A robot's 24 V battery is sixteen cells in two rows, with bare posts and links on top. A dropped screwdriver there would be nasty, so the posts need shutting in. The cells give off a little gas, and we like to see the links.

Origin at the battery's centre, x across, y along. Under your part lies a 12 mm plate, 164 x 200, with windows round the posts, which are 10 mm high. M4 screws go through at (±75, ±70). Leads of 3 mm leave the end posts at (±30, ±70). A cable rises through a 20 mm hole in the middle. A circuit board stands on your part on M3 pillars at (±72.5, ±33), with room for their nuts in the plate below. A fuse's M3 screw goes through at (0, -65) into that plate. One a year.

It is a flat lid, and the plate below already gives the height: the posts end 2 mm under it. So a single laser-cut sheet will do, with nothing to fold or glue. Clear acrylic insulates and shows the links.

I take the lower plate's outline, 164 x 200 mm with 6 mm corners, so that no window is left open at an edge. At 3 mm the sheet is stiff enough, since the plate supports it everywhere except over the windows and nut holes.

The four lead holes are 6 mm for 3 mm leads. The gap round each lead is also the vent, so there are no extra openings for a tool to fall into. The middle has the 20 mm cable hole. The M4 holes are 4.5 mm and the M3 holes 3.4 mm, loose enough that no screw presses sideways on the acrylic.

The model, in build123d:

```python
"""Cell cover. It shuts in the cells' posts and links; the cells breathe through the leads' holes"""

from build123d import *

def corners(x, y):
    return [Vector(sx * x, sy * y) for sx in (-1, 1) for sy in (-1, 1)]


CLEAR = {2: 2.4, 3: 3.4, 4: 4.5, 5: 5.5}
LINK_FUSE_SCREW = Vector(0, 13)
FLOOR_BORE = 20
CELL = (53, 20, 74)
CELL_ROW_X = 42
CELLS_IN_ROW = 8
CELL_POST_X = 12
CELL_PLATE = (164, 200)
CELL_RODS = corners(75, 70)
CELL_COVER_T = 3
CELL_LEAD_HOLE = 6
CELL_FUSE = Vector(0, -78)
POWER_BOARD_HOLES = corners(72.5, 33)
CELL_ENDS = corners(CELL_ROW_X - CELL_POST_X, (CELLS_IN_ROW - 1) * CELL[1] / 2)  # the first and last post of each row


def cell_plate(rod_hole, window=None):
    RectangleRounded(*CELL_PLATE, 6)
    Circle(FLOOR_BORE / 2, mode=Mode.SUBTRACT)
    with Locations(*CELL_RODS):
        Circle(rod_hole / 2, mode=Mode.SUBTRACT)
    if window:
        with GridLocations(2 * CELL_ROW_X, 1, 2, 1):
            Rectangle(*window, mode=Mode.SUBTRACT)


with BuildPart() as cover:
    with BuildSketch():
        cell_plate(CLEAR[4])
        with Locations(*CELL_ENDS):
            Circle(CELL_LEAD_HOLE / 2, mode=Mode.SUBTRACT)
        with Locations(*POWER_BOARD_HOLES, CELL_FUSE + LINK_FUSE_SCREW):
            Circle(CLEAR[3] / 2, mode=Mode.SUBTRACT)
    extrude(amount=CELL_COVER_T)

result = cover.part
```
